This piece forms one long and one short side of a robot pedestal, a box 700 × 560 mm outside and 582 mm high between foot plate and lid; a matching piece closes the other two sides, and a 20 mm steel deck that carries the 200 kg arm meets it 340 mm above the foot plate. Seen from outside, with x to the right from the middle of the long side and z up from the foot plate, the short side is on the left; the long side takes a 56 mm cable bush at (240, 108), bulkhead fittings M16, M14, M14 and M12 at x = 290, 190, 40 and −90, all at z = 238, and a 264 × 174 mm service door centred on (180, 468), held by six M4 screws at x offsets of 0 and ±121 and z offsets of ±76. Hands reach in through the doorway, the booth is full of overspray, and 200 are needed a year.

Two sides from one sheet need a single bend, and leave only two upright seams in the whole box. I use 4 mm S235, which welds to deck and foot plate and still gives an M4 thread more than five turns. The blank is laser-cut with all its openings, then bent once to an inside radius of 8 mm.

The short side stops at 556 mm, so that it butts against the inside of the matching piece.

The doorway is 220 × 130 mm with 12 mm corners. That leaves the door 22 mm of overlap all round, with its screws in the middle of the overlap. Holes for the bulkhead fittings are 0.4 mm over their threads. The bush hole is cut to size, because the rubber grips it.

Hands meet the doorway's edges, the top edge and the free upright corner, so these are broken by 0.5 mm. The doorway is broken on both faces, because a sharp inner edge can cut a hand that is drawn back out.

The model, in build123d:

```python
"""Far wall.

The piece is built on the brief's x and z, with the long side's outer face at y = -280. The constants for the pedestal, door and ports
count otherwise: x from the robot's swing axis, which lies at the brief's x = -90, and to the left as seen from outside; z from the floor, 12 mm lower.
"""

import math
from collections import namedtuple
from build123d import *

X, Y, Z = Vector(1, 0, 0), Vector(0, 1, 0), Vector(0, 0, 1)
PITCH = {3: 0.5, 4: 0.7, 5: 0.8, 6: 1, 8: 1.25, 10: 1.5, 12: 1.75, 16: 2}  # ISO 261, coarse
LEAD_IN = 0.5  # chamfer of seats and shaft ends
EDGE_BREAK = 0.5  # chamfer of cut edges that a hand meets
DRILL_POINT = 140
Cut = namedtuple("Cut", "kind up points d depth over cored pitch", defaults=(0, 0, 0))


def tapped(up, points, d, depth, pitch=None):
    return Cut("tap", up, [Vector(p) for p in points], d, depth, pitch=pitch or PITCH[d])


PEDESTAL_H = 600
PED_REAR, PED_FRONT, PED_HALF = -440, 260, 280
PED_MID = (PED_REAR + PED_FRONT) / 2
PED_WALL, PED_BEND = 4, 8
FOOT_T = 12
LID_T = 6
DOOR_X = -270
DOOR_Z = 480
DOOR_W = 220
DOOR_H = 130
DOOR_LAP = 22
DOOR_SCREWS = [(i * (DOOR_W + DOOR_LAP) / 2, j * (DOOR_H + DOOR_LAP) / 2) for i in (-1, 0, 1) for j in (-1, 1)]
CABLE_PORT = (-330, 120, 56)  # x, z, diameter, in the far wall
AIR_UNION, PAINT_UNION = (-380, 250, 16), (-280, 250, 14)  # x, z, diameter, in the far wall under the deck
PURGE_UNION, INTERLOCK_SOCKET = (-130, 250, 14), (0, 250, 12)  # the same, for the purge regulator and the socket of the purge interlock


def outline(corners):
    """A face from corners (x, y) or (x, y, radius)."""
    runs = []
    for before, corner, after in zip([corners[-1], *corners], corners, [*corners[1:], corners[0]]):
        at, radius = Vector(corner[:2]), corner[2] if len(corner) > 2 else 0
        back, on = (Vector(before[:2]) - at).normalized(), (Vector(after[:2]) - at).normalized()
        half = math.radians(back.get_angle(on)) / 2
        reach, sag = radius / math.tan(half), radius / math.sin(half) - radius
        runs.append([at + back * reach, at + (back + on).normalized() * sag, at + on * reach] if radius else [at])
    edges = []
    for run, following in zip(runs, [*runs[1:], runs[0]]):
        if len(run) == 3:
            edges.append(Edge.make_three_point_arc(*run))
        if (following[0] - run[-1]).length > 1e-6:
            edges.append(Edge.make_line(run[-1], following[0]))
    face = Face(Wire(edges))
    return face if face.normal_at().Z > 0 else -face


def oblong(x0, x1, y0, y1, radius=0):
    return outline([(x0, y0, radius), (x1, y0, radius), (x1, y1, radius), (x0, y1, radius)])


def toward(origin, axis):
    """The place whose z points along axis."""
    return Plane(origin, x_dir=-Z if abs(axis.X) > 0.9 else X, z_dir=axis).location


def spun(corners, origin=(0, 0, 0), axis=Z):
    """A solid of revolution from corners (radius, height[, corner radius])."""
    return toward(origin, axis) * Solid.revolve(Plane.XZ * outline(corners), 360, Axis.Z)


def cutter(cut):
    """What one of a feature's holes takes away, as corners (radius, height)."""
    r, top, floor = cut.d / 2, cut.over + 0.2, -cut.depth
    point = lambda radius, z: [(radius, z), (0, z - radius / math.tan(math.radians(DRILL_POINT / 2)))]
    if cut.kind == "drill":
        return [(0, top), (r, top), *point(r, floor)]
    if cut.kind == "ream":
        return [(0, top), (r, top), (r, floor), (r - 0.1, floor), *point(r - 0.1, floor - 1)]
    if cut.kind == "tap":
        core = r - cut.pitch / 2
        return [(0, top), (r, top), (r, floor), (core, floor), *point(core, floor - 2 * cut.pitch)]
    inner = cut.cored / 2 if cut.kind in ("ring", "groove") else 0
    if cut.kind in ("bore", "ring"):
        return [(inner, top), (r + LEAD_IN + top, top), (r, -LEAD_IN), (r, floor), (inner, floor)]
    return [(inner, top), (r, top), (r, floor), (inner, floor)]


def machine(*cuts):
    """Takes the features out of the part being built, in their order."""
    for cut in cuts:
        add([spun(cutter(cut), point, cut.up) for point in cut.points], mode=Mode.SUBTRACT)


INSIDE_HALF = PED_HALF - PED_WALL
WALL_H = PEDESTAL_H - LID_T - FOOT_T
DOOR_AT = (PED_MID - DOOR_X, DOOR_Z - FOOT_T)
FAR_WALL_HOLES = tapped(-Y, [(DOOR_AT[0] + u, -PED_HALF, DOOR_AT[1] + v) for u, v in DOOR_SCREWS], 4, PED_WALL + 2)


def wall():
    """A long side and a short one, in one bend."""
    x, y = PED_FRONT - PED_MID, PED_HALF
    extrude(outline([(x, -y), (x, -INSIDE_HALF), (PED_WALL - x, -INSIDE_HALF, PED_BEND), (PED_WALL - x, INSIDE_HALF), (-x, INSIDE_HALF), (-x, -y, PED_BEND + PED_WALL)]), amount=WALL_H)
    outside = faces().sort_by(Axis.Y)[0].edges()
    chamfer([outside.sort_by(Axis.X)[-1], outside.sort_by(Axis.Z)[-1]], EDGE_BREAK)  # the free corner, and the top edge on round the bend


WALL_FACE = Plane.XZ.offset(INSIDE_HALF)
DOORWAY = Pos(DOOR_AT) * oblong(-DOOR_W / 2, DOOR_W / 2, -DOOR_H / 2, DOOR_H / 2, 12)
FITTING_PLAY = 0.4
FAR_WALL_PORTS = [(PED_MID - x, z - FOOT_T, d + play) for (x, z, d), play in ((CABLE_PORT, 0), *((port, FITTING_PLAY) for port in (AIR_UNION, PAINT_UNION, PURGE_UNION, INTERLOCK_SOCKET)))]

with BuildPart() as side:
    wall()
    extrude(WALL_FACE * DOORWAY, amount=PED_WALL, mode=Mode.SUBTRACT)
    rims = side.edges(Select.LAST).group_by(Axis.Y)
    chamfer([*rims[0], *rims[-1]], EDGE_BREAK)  # on both faces, as hands go in and come out
    add([WALL_FACE * Pos(x, z) * Solid.make_cylinder(d / 2, PED_WALL) for x, z, d in FAR_WALL_PORTS], mode=Mode.SUBTRACT)
    machine(FAR_WALL_HOLES)

result = side.part
```
